This beam runs lengthwise under the lower tier of a picking shelf. There are two in a shelf, so 600 a year.

From its middle, the posts below it are 365 mm away at each end, 30 mm square and welded on. Above, the tier's frame crosses it from 445 to 475 mm at each end and is welded to it too; nothing may stick out past that frame. Between the frame's ends lies a 2 mm aluminium tray, which rests on the beam's top. The tray has 4 mm rivets at 100 and 420 mm either side of the middle, and M6 through-bolts at 295 mm either side, with lock nuts underneath.

The tray carries 50 kg. Assume that all of it may stand over one beam. The bolts are tightened fully, and mustn't dent the beam. Indoor use, with damp cleaning.

With the whole 50 kg at the middle of the 730 mm between the posts, the bending moment is 490 × 0.73/4 = 89 Nm. Square steel tube of 30 x 30 x 1.5 mm has a section modulus of about 1,500 mm³, so it sees some 60 MPa. It also matches the posts' width, which makes for simple welds. I saw it from mild steel stock. Bare, it would rust under damp cleaning, so the shelf is painted once it is welded. The rivet and spacer holes are plugged meanwhile, as they have only 0.1 to 0.2 mm of play to lose.

It is 940 mm long, so each end stops 5 mm inside the frame's outer face and leaves room for a plug.

The rivet holes are 4.1 mm and go through the top wall only. The M6 bolts pass right through in 6.6 mm holes, and tightening them would crush a thin tube. So the top wall is opened to 10.2 mm at each bolt. A 10 mm spacer drops in, stands on the bottom wall and ends flush with the top. The bolt then clamps tray, spacer and bottom wall, and leaves the tube's sides unloaded.

The part in FreeCAD (millimetres):

```python
"""Bearer."""

import FreeCAD as App
import Part
from FreeCAD import Vector

TUBE, TUBE_WALL, TUBE_R = 30, 1.5, 3
BEARER_L = 940
TIER_BOLT_YS = (-295, 295)
SPACER_HOLE = 10.2
RIVET_YS, RIVET_HOLE = (-420, -100, 100, 420), 4.1
CLEAR = {3: 3.4, 4: 4.5, 5: 5.5, 6: 6.6, 8: 9, 10: 11}  # clearance holes
UP = Vector(0, 0, 1)


def drill(shape, spots, way, d, depth):
    """Holes along way, to depth on both sides of each spot."""
    for at in spots:
        shape = shape.cut(Part.makeCylinder(d / 2, 2 * depth, at - way * depth, way))
    return shape


def rounded_bar(length, size, radius):
    """A square bar along x, centred on the origin, with rounded long edges."""
    bar = Part.makeBox(length, size, size, Vector(-length / 2, -size / 2, -size / 2))
    long_edges = [e for e in bar.Edges if abs(e.BoundBox.XLength - length) < 0.01]
    return bar.makeFillet(radius, long_edges)


def square_tube(length):
    outside = rounded_bar(length, TUBE, TUBE_R)
    inside = rounded_bar(length, TUBE - 2 * TUBE_WALL, TUBE_R - TUBE_WALL)
    return outside.cut(inside)


bearer = square_tube(BEARER_L)
bearer = drill(bearer, [Vector(x, 0, TUBE / 2) for x in RIVET_YS], UP, RIVET_HOLE, 2 * TUBE_WALL)
bearer = drill(bearer, [Vector(x, 0, 0) for x in TIER_BOLT_YS], UP, CLEAR[6], TUBE)
bearer = drill(bearer, [Vector(x, 0, TUBE / 2) for x in TIER_BOLT_YS], UP, SPACER_HOLE, 2 * TUBE_WALL)

result = bearer
Part.show(result)
```
